Design the shaft of a 100 W servo motor that turns at up to 5,000 rpm with a peak torque of 0.95 N m, and carries 76 N radially at 15 mm in front of the flange and 39 N axially. Distances run rearward from the flange face: the front bearing (bore 8, width 7) starts at 0, the rear one (bore 6, width 5) at 52, and two ring magnets, 15.08 mm in bore and 17 mm long each, lie inside the stator between the spigots of the two brackets, which end at 13.8 and 49.2; the front spigot's bore is 17 mm. A balancing ring, bore 10 and 2.5 mm wide, sits at each end of the magnets, and an encoder hub with a 4 mm bore, 7 mm long, must stop at 67.7. The output end is 8 h6, 25 mm long, with a key 3 mm wide and 14 long; the yearly need is 20,000.

Everything sits on one axis and the air gap is small, so the magnet core is part of the shaft: C45 bar, turned from both ends, with all seats ground in one holding.

Diameters fall from the core toward each end, so the parts slide on from their own side. The 15 mm core has a 16 mm collar at its front that stops the magnets. The rear bearing passes over a 5.9 mm stem, whose end is the encoder hub's stop; behind it a 3.99 mm tail takes the hub.

The bearing seats are 0.005 mm over size for a press fit. A groove of 7.6 mm in front of the front bearing takes a retaining ring against axial load. Reliefs 0.2 mm deep let the grinding wheel run out at the shoulders. The one at the rear end of the front bearing's seat is the weakest place: 1,340 N mm / 43 mm³ = 31 MPa in bending. The key seat is 1.8 mm deep.

The part in OpenSCAD (millimetres):

```openscad
// Shaft.

$fn = 96;

FRONT_L = 12.5;
STACK_L = 38;
REAR_L = 10.5;
Z_STACK = FRONT_L;
Z_REAR = Z_STACK + STACK_L;
Z_FACE = Z_REAR + REAR_L;
LEAD_IN = 0.3;
SPIGOT_H = 1.3;
CORE_D = 15;
CORE_L = 34;
// the collar that the magnets stop on, and their gap to the front spigot; 1 is left to the rear one
STOP_D = 16;
STOP_T = 1;
STOP_GAP = 0.4;
BALANCE_BORE = 10;
BALANCE_T = 2.5;
BALANCE_PLAY = 0.04;
Z_CORE = Z_STACK + SPIGOT_H + STOP_GAP;
Z_STOP = Z_CORE - STOP_T;
Z_CORE_END = Z_CORE + CORE_L;
FRONT_BEARING = [8, 22, 7, 12.5];  // 608-2Z
REAR_BEARING = [6, 15, 5, 8.9];  // 696-2Z
Z_BEARING = 52;
SHAFT_CLIP = 7.6;
SHAFT_CLIP_T = 0.8;
CLIP_PLAY = 0.1;
SHAFT_D = 8;
SHAFT_OUT = 25;
SHAFT_BREAK = 0.5;
SHAFT_UNDER = 0.005;  // shaft end h6
SEAT_OVER = 0.005;  // bearing seats k5
NECK_D = 8;
STEM_D = 5.9;  // the disc hub stops on the end of the stem
STEM_BREAK = 0.15;
TAIL_D = 4;
TAIL_PLAY = 0.01;
CENTRE_D = 2;
RELIEF_W = 1;
RELIEF_DEPTH = 0.2;
// DIN 6885 A 3x3x14 in a P9 seat
KEY_W = 3;
KEY_L = 14;
KEY_DEPTH = 1.8;
KEY_END = 3;
KEY_GRIP = 0.02;
MOUNT_L = 4;
BASE_T = 1.4;
DISC_LIFT = 2.5;
HUB_L = 7;
HUB_FLANGE_T = 1.2;
Z_DETECTOR = Z_FACE + MOUNT_L + BASE_T;
Z_DISC = Z_DETECTOR + DISC_LIFT;
Z_HUB = Z_DISC - HUB_FLANGE_T;
Z_TAIL = Z_HUB + HUB_L;

Z_KEY = -SHAFT_OUT + KEY_END + KEY_L / 2;
Z_NECK = Z_CORE_END + BALANCE_T;
Z_STEP = Z_BEARING + REAR_BEARING[2] + 2 * LEAD_IN;
END_R = (SHAFT_D - SHAFT_UNDER) / 2;
FRONT_SEAT_R = (FRONT_BEARING[0] + SEAT_OVER) / 2;
COLLAR_R = (BALANCE_BORE - BALANCE_PLAY) / 2;
REAR_SEAT_R = (REAR_BEARING[0] + SEAT_OVER) / 2;
TAIL_R = (TAIL_D - TAIL_PLAY) / 2;

groove = -SHAFT_CLIP_T - CLIP_PLAY;
shoulder = FRONT_BEARING[2];
centre = CENTRE_D / 2 / tan(30);

function relief(r, z) = [[r - RELIEF_DEPTH, z], [r - RELIEF_DEPTH, z + RELIEF_W], [r, z + RELIEF_W]];

function lead(r, z) = [[r, z - LEAD_IN], [r - LEAD_IN, z]];

// (r, z) from the output end to the encoder end, with a grinding relief beside each ground seat.
shaft_outline = [
    [END_R - SHAFT_BREAK, -SHAFT_OUT],
    [END_R, SHAFT_BREAK - SHAFT_OUT],
    [END_R, groove],
    [SHAFT_CLIP / 2, groove],
    [SHAFT_CLIP / 2, 0],
    [FRONT_SEAT_R, 0],
    [FRONT_SEAT_R, shoulder - RELIEF_W],
    [FRONT_SEAT_R - RELIEF_DEPTH, shoulder - RELIEF_W],
    [FRONT_SEAT_R - RELIEF_DEPTH, shoulder],
    [COLLAR_R, shoulder],
    [COLLAR_R, Z_STOP],
    [STOP_D / 2, Z_STOP],
    [STOP_D / 2, Z_CORE],
    each relief(CORE_D / 2, Z_CORE),
    each lead(CORE_D / 2, Z_CORE_END),
    [COLLAR_R, Z_CORE_END],
    each lead(COLLAR_R, Z_NECK),
    [NECK_D / 2, Z_NECK],
    [NECK_D / 2, Z_BEARING],
    each relief(REAR_SEAT_R, Z_BEARING),
    [REAR_SEAT_R, Z_STEP],
    [STEM_D / 2, Z_STEP + LEAD_IN],
    [STEM_D / 2, Z_HUB - STEM_BREAK],
    [STEM_D / 2 - STEM_BREAK, Z_HUB],
    each relief(TAIL_R, Z_HUB),
    each lead(TAIL_R, Z_TAIL)
];

module slot(length, width) {
    hull()
        for (side = [-1, 1])
            translate([0, side * (length - width) / 2])
                circle(d = width);
}

module shaft() {
    difference() {
        rotate_extrude()
            polygon([
                [0, centre - SHAFT_OUT],
                [CENTRE_D / 2, -SHAFT_OUT],
                each shaft_outline,
                [CENTRE_D / 2, Z_TAIL],
                [0, Z_TAIL - centre]
            ]);
        translate([0, SHAFT_D / 2 - KEY_DEPTH + KEY_W, Z_KEY])
            rotate([90, 0, 0])
                linear_extrude(KEY_W)
                    slot(KEY_L, KEY_W - KEY_GRIP);
    }
}

shaft();
```
